A toothed belt in a robot's arm joint is tensioned by drawing its motor back from the gear case with two jack screws. Once the tension is right, something must fill the gap that is left, so that the motor's flange can be screwed down hard.

- Gap: anywhere from 1 to 2.5 mm, different on every joint.
- Flange, measured from the motor's axis: 27.5 mm up and down, 20.5 to each side, 7 mm corners.
- Between flange and case the motor's body, 36 mm square, passes through.
- Four M4 screws, 23 mm up and down and 14 to each side; two M3 jack screws, 24 mm up and down on the centre line. All are in place when the gap is filled.
- The belt pulls the motor toward the case with 80 N, for years, without the setting creeping.

Two motors in each robot, 80 robots a year.

Because the screws are already in, a closed frame cannot go on. I use a separate flat piece for the upper and lower edge of the flange, each pushed in from outside.

It is a strip 41 mm wide and 9 mm high that follows the flange's outline, corners included. Three slots open toward the motor: two of 4.5 mm for the M4 screws and one of 3.4 mm for the jack screw. The strip slides past them until the jack screw stops it, 0.3 mm from the motor's body. The M4 screws then clamp straight through the metal beside them, so the flange doesn't bend.

Stainless sheet doesn't creep or rust, and the laser cuts the same outline from any thickness. The standard piece is 1.5 mm; thinner ones, down to 0.25 mm, join or replace it. The belt's whole 80 N comes from 0.2 mm of the motor's travel, so 0.1 mm left open could cost half of it when the M4 screws are tightened. With the 0.25 mm sheet the packs go up in steps of about 0.05 mm. A 1.5 mm sheet can itself be 0.05 mm or more off its nominal thickness, which is 20 N, so I go by the micrometer and not by the nominal sizes: I take the pack that measures nearest to the gap and bring the flange onto it with the jack screws, which moves it by some 0.025 mm, or 10 N. That is quicker than grinding a spacer for each joint. Tumbling takes off the burr, which would otherwise hold the flange away.

The model, in CadQuery:

```python
"""Belt shim. Slides in under the servo's flange, past its screws. Sheets from 0.25 to 1.5 make up the gap, 1 to 2.5, that the jack screws have set."""

import cadquery as cq

SIDES = (1, -1)
CLEARANCE = {3: 3.4, 4: 4.5, 5: 5.5, 6: 6.6}
CASE_FRONT = 90
SERVO_FLANGE, SHIM_T = (27.5, 20.5, 7), 1.5  # half height, half width, corner
SERVO_SCREWS = [(CASE_FRONT + SHIM_T + 6, y, z) for y in (-23, 23) for z in (-14, 14)]
JACK_SCREWS = [(CASE_FRONT + SHIM_T, side * 24, 0) for side in SIDES]
GEARHEAD_HALF = 18


high, wide, corner = SERVO_FLANGE
base = GEARHEAD_HALF + 0.5
shim = (
    cq.Workplane("XY", origin=(0, base, 0))
    .box(2 * wide, high - base, SHIM_T, centered=(True, False, False))
    .edges("|Z and >Y")
    .fillet(corner)
)

for m, spots in ((4, SERVO_SCREWS[2:]), (3, JACK_SCREWS[:1])):
    for _, y, x in spots:
        slot = (
            cq.Workplane("XY")
            .center(x, GEARHEAD_HALF)
            .slot2D(2 * (y - GEARHEAD_HALF) + CLEARANCE[m], CLEARANCE[m], 90)
            .extrude(SHIM_T)
        )
        shim = shim.cut(slot)

result = shim
```
